A thumbscrew has to hold a sliding table still, and needs something firm to push from. Design that anchor. Origin: on the machine base's flat top, midway between two M5 threads at x = ±32; y points toward the slide.

- The slide's front edge is at y = 15. Its pressing flat, at y = 16.5, reaches from z = 1 to 21 and stays behind x = 0 over the whole travel.
- The base's top ends at y = −9.
- Another table passes over at z = 23.
- The thumbscrew has an M8 thread and a 22 mm head, which hangs in front of the base's edge.
- Finger-tight, it pushes with about 600 N.
- Dry workshop air, brass chips, visible at the front. Quantity: 1,500 a year.

The load is one push in the middle between two screws, so a plain bar is enough. I cut it from S235 flat steel, drill and tap it, and blacken it.

It is 86 mm long, 12 mm thick and 16 mm high. That leaves 9 mm to the slide, 3 mm to the base's edge and 7 mm under the passing table.

The M8 thread goes straight through the middle at z = 8, so the screw meets the slide's flat well inside its height. The threaded hole is the weakest section: 600 × 64 / 4 over 8 × 12² / 6 gives 50 MPa, low for this steel.

The push also tries to tip the bar over its front lower edge. Its two screws resist with 600 × 8 / 6 = 800 N between them, which M5 carries easily. Counterbores 5.5 mm deep sink the screw heads.

The part in FreeCAD (millimetres):

```python
"""Lock bar."""

import FreeCAD as App
import Part
from FreeCAD import Vector

BAR_W = 86
BAR_T = 12
BAR_H = 16
BAR_PITCH = 64

bar = Part.makeBox(BAR_W, BAR_T, BAR_H, Vector(-BAR_W / 2, -BAR_T / 2, 0))

cuts = []
for x in (-BAR_PITCH / 2, BAR_PITCH / 2):
    cuts.append(Part.makeCylinder(5.5 / 2, BAR_H + 2, Vector(x, 0, -1)))
    cuts.append(Part.makeCylinder(9.5 / 2, 5.5 + 1, Vector(x, 0, BAR_H - 5.5)))
cuts.append(
    Part.makeCylinder(8 / 2, BAR_T + 2, Vector(0, -BAR_T / 2 - 1, BAR_H / 2), Vector(0, 1, 0))
)

for c in cuts:
    bar = bar.cut(c)

result = bar.removeSplitter()
Part.show(result)
```
